Two upright posts, 30 mm square and 260 mm apart between centres, stand on a robot's deck, each held by an M8 screw from below into its end, and one piece on their outer side must brace them fore and aft and carry a motor driver. From the deck's top and midway between the posts: M4 bolts cross each post at 88 and 245 mm; M8 deck bolts lie 39 mm outside the posts' faces, at 42 and 126 mm to each side. The driver, 76 mm high, 118 mm wide and 350 g, is centred at 168 mm, with two M4 screws 66 mm to either side: seen from outside, the left one 24 mm above its centre and the right one 24 mm below. A shell bracket takes M4 screws 95 mm to each side at 266 mm. Up to five cables, 8 mm at most, pass inward both above and below the driver. A hard push on the tower brings 100 N·m to this pair's foot. 80 a year.

Fore-and-aft bracing needs a stiff sheet in the plane of the two posts, and the deck bolts need a foot at right angles. One sheet of 2 mm DC01 steel with a single bend gives both.

The upright part is 290 mm wide, the full width over the posts, and 277 mm high. Over 260 mm, 100 N·m becomes 385 N up one post and down the other. Shared by two M4 bolts per post, that presses on the holes with 385 / (2 × 4 × 2) = 24 MPa, which is little for this steel. The M8 screw in each post's end takes the lift on to the deck, and must be in place. The foot can't be relied on for it: with 31 mm from the sheet to the bolt heads and some 60 mm of width at work, it could see 385 × 31 / (60 × 2² / 6) = 298 MPa, and DC01 yields at 280 or less. The foot reaches 12 mm past the deck bolts and is clamped under their heads.

Clinch nuts take the driver and bracket screws, since the back is closed off once the tower stands. The sheet also spreads the driver's heat. Two windows, 150 × 28 mm with 10 mm corners, pass the cables above and below it and leave 70 mm of sheet at each side. Rubber edge strip, 1.5 mm thick, lines both, so that the cables don't chafe on the cut steel.

The part in OpenSCAD (millimetres):

```openscad
/* Gusset. Braces two posts against the deck, under the deck's own bolts. It carries and cools a driver. z = 0 is the floor: the deck's top lies at z = 268, and the posts' outer faces at x = 135. */

$fn = 96;
eps = 0.01;

DECK_Z = 262;
DECK = 6;
DECK_TOP = DECK_Z + DECK;
DECK_BOLT_X = 174;
DECK_BOLT_Y = [-126, -42, 42, 126];
POST = 30;
POST_X = 120;
POST_Y = 130;
POST_OUT = POST_X + POST / 2;
SHEET = 2;
LIP_SCREW = 17;
POWER_SHELF_Z = 530;
BRACKET_SCREW_Z = 534;
DRIVER_Z = 436;
GUSSET_WAYS = [296, 494];  // cable windows under and over each driver: heights, size
GUSSET_WAY = [150, 28];
TRAY_SCREW_Z = 356;
GUSSET_SCREW_Z = [TRAY_SCREW_Z, POWER_SHELF_Z - LIP_SCREW];
MOTOR_DRIVER = [76, 118];
CLEAR_4 = 4.5;  // clearance holes
CLEAR_8 = 9;
CLINCH_HOLE = 5.4;

GUSSET_TOP = BRACKET_SCREW_Z + 11;
// The two fixing holes of the driver, about its middle.
DRIVER_EAR = [MOTOR_DRIVER.x / 2 - 14, MOTOR_DRIVER.y / 2 + 7];

function arc(centre, r, from, to, steps = $fn / 4) =
    [for (i = [0:steps]) let (a = from + (to - from) * i / steps) centre + r * [cos(a), sin(a)]];

module rounded(size, radius) {
    offset(r = radius) square([size.x - 2 * radius, size.y - 2 * radius], center = true);
}

// The section of the bent sheet; inside radius one thickness.
module bent() {
    centre = [POST_OUT + 2 * SHEET, DECK_TOP + 2 * SHEET];
    polygon(concat(
        [[POST_OUT, GUSSET_TOP]],
        arc(centre, 2 * SHEET, 180, 270),
        [[DECK_BOLT_X + 12, DECK_TOP], [DECK_BOLT_X + 12, DECK_TOP + SHEET]],
        arc(centre, SHEET, 270, 180),
        [[POST_OUT + SHEET, GUSSET_TOP]]
    ));
}

// A hole through the upright sheet.
module bore(y, z, d) {
    translate([POST_OUT - eps, y, z])
        rotate([0, 90, 0])
            cylinder(d = d, h = SHEET + 2 * eps);
}

difference() {
    rotate([90, 0, 0])
        linear_extrude(2 * (POST_Y + 15), center = true)
            bent();

    for (z = GUSSET_WAYS)
        translate([POST_OUT - eps, 0, z])
            rotate([90, 0, 90])
                linear_extrude(SHEET + 2 * eps)
                    rounded(GUSSET_WAY, 10);

    for (s = [-1, 1]) {
        // From outside through the two posts; the heads bear on the gusset.
        for (z = GUSSET_SCREW_Z)
            bore(s * POST_Y, z, CLEAR_4);
        bore(s * DRIVER_EAR.y, DRIVER_Z - s * DRIVER_EAR.x, CLINCH_HOLE);
        bore(s * 95, BRACKET_SCREW_Z, CLINCH_HOLE);
    }

    for (y = DECK_BOLT_Y)
        translate([DECK_BOLT_X, y, DECK_TOP - eps])
            cylinder(d = CLEAR_8, h = SHEET + 2 * eps);
}
```
